- Holds two batteries down in their tray on a rail cart, over rail joints and while the cart is craned.
- Datum: the tray's floor, midway between the batteries. Together they are 344 mm wide and 240 high, and weigh 92 kg.
- The tray has M8 threads 200 mm either side of the datum.
- A foam strip, 10 mm thick and 50 wide, lies on the batteries and should be squeezed to 7.
- The terminals stand 205 mm from the middle lengthwise, and must stay well clear of metal.
- Room: 225 mm to each side of the datum.
- Upward load: allow the batteries' full weight, 0.9 kN.
- It comes off whenever a battery is changed. 40 a year.

Changing a battery should take two screws, so one hat-shaped strap spans both. It is laser-cut from 3 mm S235, bent four times and zinc plated, because paint would chip each time it comes off.

The strap is 50 mm wide, the width of the foam. It crosses the middle of the batteries, so its edge stays 180 mm from the terminals' centres.

Inside, it is 350 mm wide against the batteries' 344, which leaves 3 mm a side for fitting. The top's underside is 247 mm above the floor: 240 for the battery and 7 for the squeezed foam. Tightening the feet flat therefore sets the squeeze, and the screws cannot crush the cases.

Each leg's 0.45 kN bends its foot over the 17 mm to the screw's head: 7.7 N m on 50 × 3 mm, about 100 MPa. The thin top bows until the stiff cases bear near the legs; that is to be tested. The feet run out to 215 mm, which leaves 10 mm of steel beyond the 9 mm screw holes.

CAD program (FreeCAD, mm):

```python
"""Battery strap."""

import FreeCAD as App
import Part
from FreeCAD import Vector

BATTERY = (172, 485, 240)
TRAY_W = 430
STRAP_T, STRAP_W, STRAP_R, STRAP_BOLTS = 3, 50, 3, 400
STRAP_FOAM = (STRAP_W, 320, 7)  # 10 thick, as squeezed
CLEARANCE = {3: 3.4, 4: 4.5, 5: 5.5, 6: 6.6, 8: 9, 10: 11, 12: 13.5, 16: 17.5, 30: 33}
STRAP_Y, STRAP_Z = BATTERY[0] + STRAP_R + STRAP_T / 2, BATTERY[2] + STRAP_FOAM[2] + STRAP_T / 2
STRAP_LINE = [(-TRAY_W / 2, STRAP_T / 2), (-STRAP_Y, STRAP_T / 2), (-STRAP_Y, STRAP_Z), (STRAP_Y, STRAP_Z), (STRAP_Y, STRAP_T / 2), (TRAY_W / 2, STRAP_T / 2)]


def bent_section(line, t, r):
    """Sheet of thickness t along a centre line, with inside radius r."""
    points = [Vector(0, y, z) for y, z in line]
    normals = [Vector(1, 0, 0).cross(b - a).normalize() for a, b in zip(points, points[1:])]
    edges = []
    for side in (t / 2, -t / 2):
        start = points[0] + normals[0] * side
        for p, m, n in zip(points[1:], normals, normals[1:]):
            turn = 1 if m.cross(n).x > 0 else -1  # 1 bends left, -1 bends right
            centre = p + (m + n) * (turn * (r + t / 2) / (1 + m.dot(n)))
            radius = r + t / 2 - turn * side
            a = centre - m * (turn * radius)
            middle = centre - (m + n).normalize() * (turn * radius)
            b = centre - n * (turn * radius)
            edges.append(Part.LineSegment(start, a).toShape())
            edges.append(Part.Arc(a, middle, b).toShape())
            start = b
        edges.append(Part.LineSegment(start, points[-1] + normals[-1] * side).toShape())
    # Close the two ends of the sheet
    for p, n in ((points[0], normals[0]), (points[-1], normals[-1])):
        edges.append(Part.LineSegment(p - n * (t / 2), p + n * (t / 2)).toShape())
    return Part.Face(Part.Wire(Part.sortEdges(edges)[0]))


section = bent_section(STRAP_LINE, STRAP_T, STRAP_R)
strap = section.translated(Vector(-STRAP_W / 2, 0, 0)).extrude(Vector(STRAP_W, 0, 0))
for y in (-STRAP_BOLTS / 2, STRAP_BOLTS / 2):
    strap = strap.cut(Part.makeCylinder(CLEARANCE[8] / 2, STRAP_T, Vector(0, y, 0)))

result = strap
Part.show(result)
```
